When a cargo drone is folded for the road, each side arm rests in a bracket on the frame's side beam. Please design that bracket.

Datum: the floor of a groove in the beam's side, at mid height; x points outward, y along the groove. The groove is 16.4 mm wide, 1 mm deep and 64 mm long. Two 6.6 mm holes at y ±18 pass through the 3 mm wall behind it, reached from inside the beam.

The arm is a 50 mm tube that crosses at x 152, y 115.5, and swings in from outboard. It lies in a glued rubber pad, 12 mm thick: a half round of 33 mm radius about that point, with straight legs that run 15 mm farther outward.

Snapping the arm out pulls 120 N along x. Road bumps give 350 N along y. Half of the brackets are fitted upside down. 200 a year, used outdoors.

This is a cantilever: 350 N at 152 mm makes 53 N m at the beam. It needs depth in its own plane but little across it, so I mill a 16 mm hook from 6061-T6. That thickness drops into the groove with 0.4 mm of play, and the groove stops it from twisting.

The foot is 64 mm long and takes two M6 screws from inside the beam, in threads 15 mm deep. Pivoting on the foot's edge, the more loaded screw sees about 1 kN.

The seat has the pad's 33 mm radius and opens outward, as the arm arrives. Its jaws are 6 mm thick and end flush with the pad's legs, so they back the rubber while the tube forces its way through.

Between foot and seat the metal does little. Pockets 6.5 mm deep from both faces leave a 3 mm web, with 3 mm ribs across it. Their corners have 3.2 mm radii for a small cutter. Being symmetrical through its thickness, one part serves upright and upside down.

The model, in FreeCAD:

```python
"""Cradle. The hook that takes a folded side arm: x outward from the groove in the beam, y away from the beam's middle."""

import FreeCAD as App
import Part
from FreeCAD import Vector

FRAME_H = 64
PITCH = {3: 0.5, 4: 0.7, 5: 0.8, 6: 1, 8: 1.25, 12: 1.75}
BEAM_WAIST = 195
CRADLE_T = 16
CRADLE_SCREW_Z = 18
CRADLE_WALL, CRADLE_FOOT, BAY_R = 3, 19, 3.2
CRADLE_RIBS = [(44, 30, 138), (66, 54, 138), (88, 78, 138)]  # a point on each, and its direction
CRADLE_X, CRADLE_DROP, CRADLE_R, CRADLE_LIP = 346, 115.5, 33, 15  # where the folded tube lies
BOTH = (1, -1)
X = Vector(1, 0, 0)
Z = Vector(0, 0, 1)


def outline(points, z=0):
    corners = [Vector(u, v, z) for u, v in points]
    return Part.Face(Part.makePolygon(corners + corners[:1]))


def upright(solid):
    """The straight edges parallel to z."""
    return [e for e in solid.Edges if len(e.Vertexes) == 2 and isinstance(e.Curve, Part.Line)
            and abs(e.tangentAt(e.FirstParameter).z) > 0.999]


def drill(part, d, depth, places):
    for place in places:
        part = part.cut(Part.makeCylinder(d / 2, depth, place, X))
    return part


def tap(part, d, depth, places):
    part = drill(part, d, depth, places)
    return drill(part, d - PITCH[d], depth + 2 * PITCH[d], places)


x, y, jaw = CRADLE_X - BEAM_WAIST + 1, CRADLE_DROP, CRADLE_R + 6
shape = [(0, -FRAME_H / 2), (26, -FRAME_H / 2), (x - 30, y - jaw - 4), (x + CRADLE_LIP, y - jaw), (x + CRADLE_LIP, y + jaw), (x - 40, y + jaw), (0, FRAME_H / 2)]
cradle = outline(shape, -CRADLE_T / 2).extrude(Z * CRADLE_T)
for corner, radius in ((shape[2], 12), (shape[3], 4), (shape[4], 4), (shape[5], 25)):
    middle = Vector(corner[0], corner[1], 0)
    edges = [e for e in upright(cradle) if e.CenterOfMass.distanceToPoint(middle) < 0.01]
    cradle = cradle.makeFillet(radius, edges)

top, bottom = Vector(x, y + CRADLE_R, -CRADLE_T), Vector(x, y - CRADLE_R, -CRADLE_T)
seat = Part.Wire([
    Part.Arc(top, Vector(x - CRADLE_R, y, -CRADLE_T), bottom).toShape(),
    Part.LineSegment(bottom, bottom + X * CRADLE_R).toShape(),
    Part.LineSegment(bottom + X * CRADLE_R, top + X * CRADLE_R).toShape(),
    Part.LineSegment(top + X * CRADLE_R, top).toShape(),
])
cradle = cradle.cut(Part.Face(seat).extrude(Z * (2 * CRADLE_T)))

bay_depth = (CRADLE_T - CRADLE_WALL) / 2
bays = outline([(CRADLE_FOOT, -40), shape[2], (x - 45, y + 18), (CRADLE_FOOT, FRAME_H / 2 + CRADLE_FOOT)])
bays = bays.makeOffset2D(-CRADLE_WALL, join=2).extrude(Z * bay_depth)
for u, v, angle in CRADLE_RIBS:
    rib = Part.makeBox(FRAME_H * 2, CRADLE_WALL, CRADLE_T, Vector(-FRAME_H, -CRADLE_WALL / 2, -CRADLE_T / 4))
    bays = bays.cut(rib.transformed(App.Placement(Vector(u, v, 0), App.Rotation(Z, angle)).toMatrix()))
for bay in bays.Solids:
    bay = bay.makeFillet(BAY_R, upright(bay))
    cradle = cradle.cut(bay.translated(Z * (CRADLE_WALL / 2)))
    cradle = cradle.cut(bay.translated(Z * (-CRADLE_T / 2)))

cradle = tap(cradle, 6, 15, [Vector(0, s * CRADLE_SCREW_Z, 0) for s in BOTH])

result = cradle
Part.show(result)
```
